The right side of a 1U rack drawer's fixed frame carries one ball slide and fastens the unit to the rack's front post. Sizes are in mm from the unit's centreline (x), rear face (y, forward) and underside (z).

- Rack: post face at y 469.5, opening edge at x 225, holes at x 232.55 ± 0.8, z 21.25 and 15.875 above and below; panel edge x 241.3; unit height at most 44.
- Slide: 35 high, y 5 to 437, seat at x 219.5; M4 threads at y 112, 214 and 400, z 21.25.
- Outside, a 3.4 thick sleeve is attached at y 24 to 396. A strip slides in it against this part, so nothing may stand proud.
- Rear box: floor edge at x 201, z 0 to 1, y 0 to 56; rear panel's inner face at y 1. Both are joined to this part.
- Moving drawer: side at x 200, up to z 39.5. Its lid reaches x 210 from y 450 to 470, above z 17.5.
- Load: 300 N down at the front thread, 180 N up at the rear one.
- 2,000 a year.

The slide fixes the inner face at 219.5 and the sleeve needs its room inside 225, so the wall can be about 2 mm at most. I take 1.5 mm DC01 sheet, punched, bent and powder coated. At 300 N a countersunk M4 head bears on it with 300 / (5.35 x 0.85) = 66 MPa.

The section is a channel, open towards the drawer. Its lower flange ends at x 201, where it meets the box floor. The upper one runs to x 199 and covers the slide from above. From y 449 forward it is cut back to x 211, which clears the lid by 1 mm.

At the front the web bends outward into the ear. Only its middle, z 4 to 38.5, runs into that bend, and the flanges stop 2.5 mm short of it, so the bends don't meet in a corner. The ear's slots are 10 x 6.5 mm and lie across, which takes up the rack's ± 0.8 mm.

The three slide holes are countersunk from outside, so the strip slides over flush heads.

The model, in CadQuery:

```python
"""Right rail."""

import cadquery as cq

DEPTH, HEIGHT, HALF = 471, 42.5, 221
MID = HEIGHT / 2
T = 1
RAIL_T = 1.5
WEB = HALF - RAIL_T  # inner face of a side rail
BAY, FLOOR = 199, 201  # inner edges of a rail's upper and lower flange
EAR_SPAN, RACK_SPAN, RACK_PITCH = 482.6, 465.1, 15.875  # EIA-310, 1U
RAIL_SCREW_Y = (400, 214, 112)
HINGE_Y = 128
BAR_HALF = 210
BAR = 322
SINKS = {4: (6.2, 4.5)}  # undercut flat heads for sheet: rim and hole


end, ear = DEPTH - 2 * RAIL_T - 2.5, WEB + 2 * RAIL_T + 1

# channel, folded round its outer corners
rail = (
    cq.Workplane("XZ", origin=(0, T, 0))
    .polyline([
        (FLOOR, 0), (HALF, 0), (HALF, HEIGHT), (BAY, HEIGHT),
        (BAY, HEIGHT - RAIL_T), (WEB, HEIGHT - RAIL_T), (WEB, RAIL_T), (FLOOR, RAIL_T),
    ])
    .close()
    .extrude(-(end - T))
    .edges("|Y").edges(">>X[-2]").fillet(RAIL_T)
    .edges("|Y").edges(">X").fillet(2 * RAIL_T)
)

bar_room = (
    cq.Workplane("XY")
    .box(BAR_HALF + 1 - BAY, DEPTH - (HINGE_Y + BAR - 1), HEIGHT - MID, centered=False)
    .translate((BAY, HINGE_Y + BAR - 1, MID))
)
rail = rail.cut(bar_room)  # room for the lid's bar

# bend from the web to the ear
bend = (
    cq.Workplane("XY", origin=(0, 0, 2 * RAIL_T + 1))
    .polyline([
        (ear, DEPTH), (WEB, DEPTH), (WEB, end),
        (HALF, end), (HALF, DEPTH - RAIL_T), (ear, DEPTH - RAIL_T),
    ])
    .close()
    .extrude(HEIGHT - 4 * RAIL_T - 2)
    .edges(cq.selectors.NearestToPointSelector((HALF, DEPTH - RAIL_T, MID))).fillet(RAIL_T)
    .edges(cq.selectors.NearestToPointSelector((WEB, DEPTH, MID))).fillet(2 * RAIL_T)
)

# rack ear
face = (
    cq.Workplane("XY")
    .box(EAR_SPAN / 2 - ear, RAIL_T, HEIGHT, centered=False)
    .translate((ear, DEPTH - RAIL_T, 0))
    .edges("|Y and >X").fillet(3)
)
slots = (
    cq.Workplane("XZ", origin=(RACK_SPAN / 2, DEPTH, MID))
    .rarray(1, RACK_PITCH, 1, 3)
    .slot2D(10, 6.5)
    .extrude(RAIL_T)
)
rail = rail.union(bend).union(face.cut(slots))

rim, hole = SINKS[4]
result = (
    rail.copyWorkplane(cq.Workplane("YZ", origin=(HALF, 0, MID)))
    .pushPoints([(y, 0) for y in RAIL_SCREW_Y])
    .cskHole(hole, rim, 90, depth=2)
)
```
